This is the body of a plug-in control unit; 4,000 a year, indoors. Datum: under the middle of its front edge; x right, y back, z up, mm.

- Bay: 96.3 wide, 41.5 high. Stops at y 187 reach in to x ±43.65, z 6.5–16.5. A Ø4.2 pin at y 172, z 30 reaches in from the left to x −43.15.
- Circuit board: four M3 clinch standoffs, x ±36, y 20/170. Its plug, 32 wide, passes out at the rear.
- Plastic front: meets the body at y 0; snap barbs at both sides, y 11–15, z 21–29.
- Handle: Ø3 pin along x at y −4, z 12, right side. Its spring's Ø3 anchor is clinched in the right side at y 33.6, z 5.8.
- Locking bolt: leaves at the right, y 8.5–14.5, z 34.7–38.5.

A 150 N pull on the handle may meet the locked bolt. The body is earthed by contact.

A pull of 150 N should not hang on plastic alone, so the body is 1 mm galvanised steel and takes hold of both pin and bolt. It is laser-cut and folded, and left bare for earthing.

The U is 95.5 wide and 40.8 high. On the right an ear runs forward to y −7.5 with a 3.1 hole for the pin. If it took the whole pull, its net section would see 150 / 3.7 = 41 MPa. A notch in the same side ends at y 14.7, 0.2 behind the bolt, and backs it over 3.8 × 1 mm: 39 MPa.

Two rear flanges, 14 high, curve up to y 187. Their bends lead the body in, and they overlap the stops by 1.6 mm a side. The plug passes between them. Barb windows have 0.2 mm of play in front. The slot for the bay's pin is 6.4 high and open at the rear.

The model, in CadQuery:

```python
"""Controller tray. Its ear takes the handle's pin and its notch backs the bolt, so that a pull stays in the steel."""

import cadquery as cq

SHEET = 1
MODULE_W = 95.5
MODULE_H = 40.8
BEZEL_D = 12
HALF = MODULE_W / 2
BAY_POST = (4.6, 8)
PEG_D = 4.2
PEG_L = 6
PEG_Y = 172
PEG_SLOT = 6.4
CONTROLLER_PEG_Z = 30
CASE_END = 187
SIGNAL_CARD_W = 32
WALL = 1.8
FACE_BACK = WALL - BEZEL_D
LATCH_Z = 36.6
HANDLE_X = HALF - 4.2
BOLT_Y = (BAY_POST[1] + 0.5, 14.5)
BOLT_SEAT = 5.6
PIN_D = 3
PIN_EAR = (7.5, 6.8)
PIVOT = (HANDLE_X, -4, 12)
EYE = (-8, 5.8)
THROW_Y = -5.4
THROW_L = 38
ANCHOR = (3, 2, 7)
TONGUE_Z = 25
BARB_Y = (11, 15)
BARB_H = 8
BARB_PLAY = 0.2
CONTROL_Y = (FACE_BACK + 0.4, CASE_END - 3)
CONTROL_HOLES = [(x, y) for x in (-36, 36) for y in (20, 170)]

ANCHOR_SEAT = (THROW_Y + THROW_L + ANCHOR[1] / 2, EYE[1])


def block(xs, ys, zs):
    size = [max(v) - min(v) for v in (xs, ys, zs)]
    return cq.Workplane("XY").box(*size, centered=False).translate((min(xs), min(ys), min(zs)))


def peg_slot(z):
    """In a module's left side, with its play under the bay's key pin"""
    return block((-HALF, PEG_L - SHEET - HALF), (PEG_Y - PEG_D, CASE_END), (z - 0.4 - PEG_SLOT / 2, z - 0.4 + PEG_SLOT / 2))


end = CONTROL_Y[1]

# floor and sides, bent with an inside radius of one thickness
inside = block((SHEET - HALF, HALF - SHEET), (0, end), (SHEET, MODULE_H)).edges("|Y and <Z").fillet(SHEET)
tray = block((-HALF, HALF), (0, end), (0, MODULE_H)).edges("|Y and <Z").fillet(2 * SHEET).cut(inside)

# leads in, and meets the stop
lip_x = (SIGNAL_CARD_W / 2 + 4, HALF - 2.5)
lip = (
    cq.Workplane("YZ", origin=(lip_x[0], 0, 0))
    .moveTo(end, 0)
    .lineTo(CASE_END - 2 * SHEET, 0)
    .tangentArcPoint((CASE_END, 2 * SHEET), relative=False)
    .lineTo(CASE_END, 14)
    .lineTo(CASE_END - SHEET, 14)
    .lineTo(CASE_END - SHEET, 2 * SHEET)
    .tangentArcPoint((CASE_END - 2 * SHEET, SHEET), relative=False)
    .lineTo(end, SHEET)
    .close()
    .extrude(lip_x[1] - lip_x[0])
)
tray = tray.union(lip).union(lip.mirror("YZ"))

# ear for the handle's pin
tray = tray.union(block((HALF - SHEET, HALF), (-PIN_EAR[0], 0), (PIVOT[2] - PIN_EAR[1] / 2, PIVOT[2] + PIN_EAR[1] / 2)))
right = cq.Workplane("YZ", origin=(HALF, 0, 0))
tray = tray.cut(right.pushPoints([PIVOT[1:]]).circle((PIN_D + 0.1) / 2).extrude(-SHEET))

# barb windows, bolt notch and peg slot
tray = (
    tray.cut(block((-HALF, HALF), (BARB_Y[0] - BARB_PLAY, BARB_Y[1] + 1), (TONGUE_Z - BARB_H / 2 - BARB_PLAY, TONGUE_Z + BARB_H / 2 + BARB_PLAY)))
    .cut(block((0, HALF), (0, BOLT_Y[1] + 0.2), (LATCH_Z - BOLT_SEAT / 2, MODULE_H)))
    .cut(peg_slot(CONTROLLER_PEG_Z))
)

tray = tray.cut(right.pushPoints([ANCHOR_SEAT]).circle(ANCHOR[0] / 2).extrude(-SHEET))
tray = tray.cut(cq.Workplane("XY").pushPoints(CONTROL_HOLES).circle(4.2 / 2).extrude(SHEET))  # M3 clinch standoffs

result = tray
```
